Air drawn through a sliding pipe holds a screw at the tip of our robot's screwdriver. The pipe gives way upward as the screw goes in. This part guides it under the suction body.

Heights are from the suction body's lower face:
- Body: M12 x 1 thread from 2 to 7 mm above the face, behind a 12.2 mm counterbore. A web with a 6 mm hole ends it at 8.5 mm.
- Pipe: stainless steel, 6.95 mm outside, with a collar 9.0 mm across. At rest the collar's underside must be held 11 mm below the face.
- A spring 8.5 mm outside presses on the collar from the web.
- A mouthpiece 8.5 mm across is fixed to the pipe, its top 20 mm below the face. It must stop after rising 6 mm.
- Inside is 0.6 bar below atmosphere. Little air may leak in past pipe or thread.
- Driven onto the work by mistake, the pipe can push up with 120 N.
- No lubricant near the screws. 400 a year.

The pipe slides dry with every screw, so the guide is brass, which runs well on stainless steel without grease. It is turned in one piece, 21.5 mm long.

A 3 mm thick floor does three jobs. Its top holds the collar 11 mm below the body, and its underside, at 14 mm, stops the mouthpiece after 6 mm. Its 7 mm bore guides the pipe and seals it by a gap of 0.025 mm all round. That leaks through only π x 7 x 0.025 = 0.55 mm², so no rubber seal has to rub on the pipe.

Above the floor the bore is 9.2 mm, for collar and spring. Outside, the 14 mm body ends in a shoulder that closes against the suction body. The M12 x 1 end stops 1 mm short of the web, so the shoulder always seats first. It also takes the 120 N, at 3.2 MPa on its 37 mm² ring.

The model, in CadQuery:

```python
"""Nozzle guide. Z runs up from the bench that the robot stands on; the suction body's lower face is at 303."""

import cadquery as cq

SUCTION_Z = (303, 339)
GUIDE_D, GUIDE_Z, GUIDE_SEAT, GUIDE_BORE = 14, (289, 310.5), 292, 9.2
GUIDE_THREAD = 12
PIPE_D = 7


def turned(profile):
    """A body of revolution about Z through corners (diameter, z)."""
    points = [(d / 2, z) for d, z in profile]
    return cq.Workplane("XZ").polyline(points).close().revolve(360, (0, 0, 0), (0, 1, 0))


low, high = GUIDE_Z
result = turned([(PIPE_D, low), (GUIDE_D - 2, low), (GUIDE_D, low + 1), (GUIDE_D, SUCTION_Z[0]), (GUIDE_THREAD, SUCTION_Z[0]), (GUIDE_THREAD, high - 0.6), (GUIDE_THREAD - 1.2, high),
                 (GUIDE_BORE, high), (GUIDE_BORE, GUIDE_SEAT), (PIPE_D, GUIDE_SEAT)])
```
